A prosthetic finger has one motor, at its knuckle. This part makes the fingertip curl along with it. Datum: the knuckle's axis, on the fixed drive case.

- Fixed pin: 2.5 mm, 11 mm straight ahead of the axis.
- Middle joint: 42 mm from the axis, on the first segment, with a 4 mm pin through it.
- Moving pin: 2 mm, on the end segment, 10.6 mm ahead of the middle joint and 4.6 mm toward the palm.
- Motion: while the first segment turns from 15 to 105°, the end segment goes from nearly straight to about 105° of bend.
- Obstacles: a gearwheel of 7.8 mm radius round the knuckle's axis, with the case's wall round it out to 8.55 mm, and the middle joint's pin.
- Room across: a slot 2.8 mm wide.
- Load: 290 N of pull when a knock forces the nearly open finger back.
- Sweat; 36 a year.

The pins' positions and the wanted bend fix the length: 42.5 mm between the eyes leaves the open finger 3° from straight and bends it 105° in the fist.

A straight bar can't do it. In the fist it would pass 6.5 mm from the knuckle's axis, inside the wheel. With the finger open it would pass 1.4 mm from the middle joint's centre, inside the pin. So the link bows 3 mm one way round the wheel and about 1 mm the other way round the pin. The tightest spot is the fixed pin's eye: its edge lies 11 - 2.3 = 8.7 mm from the knuckle's axis, 0.15 mm clear of the case's wall. Play on the pin can take 0.05 mm of that, so the hole must sit within 0.1 mm of the eye's centre, or the eye rubs.

The bow costs strength. On a section of 3.2 x 2.5 mm, 290 N gives 36 MPa of pull and 290 x 3 / 4.27 = 204 MPa of bending, 240 in all. Hard 301 strip yields at about 1000 MPa and resists sweat.

The shape is flat, so it is laser-cut. Both eyes are then drilled and reamed 0.1 mm over their pins, since play here shows at the fingertip.

CAD program (FreeCAD, mm):

```python
"""Link. Its origin is the fixed pin's centre, 11 mm ahead of the knuckle's axis, at half the thickness; X runs to the moving pin, Y toward the palm when the finger is open."""

import math
import FreeCAD as App
import Part
from FreeCAD import Vector

DOWEL_D = 2.5
PIN_D = 2
LINK_T = 2.5
LINK_W = 3.2
LINK_EYE_R = 2.3
LONG = (42, 29, 42.5)


def path(points):
    """Lines through points (u, v) or (u, v, corner radius)."""
    corners, spots = [], [Vector(p[0], p[1], 0) for p in points]
    for k, (p, b) in enumerate(zip(points, spots)):
        if len(p) < 3:
            corners.append([b])
            continue
        u, v = (spots[k - 1] - b).normalize(), (spots[k + 1] - b).normalize()
        half = u.getAngle(v) / 2
        reach = p[2] / math.tan(half)
        corners.append([b + u * reach, b + (u + v).normalize() * (p[2] / math.sin(half) - p[2]), b + v * reach])
    edges = []
    for k, corner in enumerate(corners):
        if len(corner) == 3:
            edges.append(Part.Arc(*corner).toShape())
        if k < len(corners) - 1:
            edges.append(Part.LineSegment(corner[-1], corners[k + 1][0]).toShape())
    return Part.Wire(edges)


def band(points, width):
    """A strip of even width with round ends along a path."""
    return Part.Face(path(points).makeOffset2D(width / 2).Wires[0])


def link_holes(length):
    return [(0, DOWEL_D + 0.1), (length, PIN_D + 0.1)]


def link_body(length):
    """Bowed round the wheel at one end and round the middle joint's pin at the other."""
    strip = band([(0, 0), (6, -3, 6), (length - 20, -2.8, 8), (length - 12.5, 1.4, 8), (length, 0)], LINK_W)
    strip.translate(Vector(0, 0, -LINK_T / 2))
    body = strip.extrude(Vector(0, 0, LINK_T))
    eyes = [Part.makeCylinder(LINK_EYE_R, LINK_T, Vector(x, 0, -LINK_T / 2)) for x in (0, length)]
    return body.multiFuse(eyes).removeSplitter()


length = LONG[2]

part = link_body(length)
for x, d in link_holes(length):
    part = part.cut(Part.makeCylinder(d / 2, LINK_T, Vector(x, 0, -LINK_T / 2)))

result = part
Part.show(result)
```
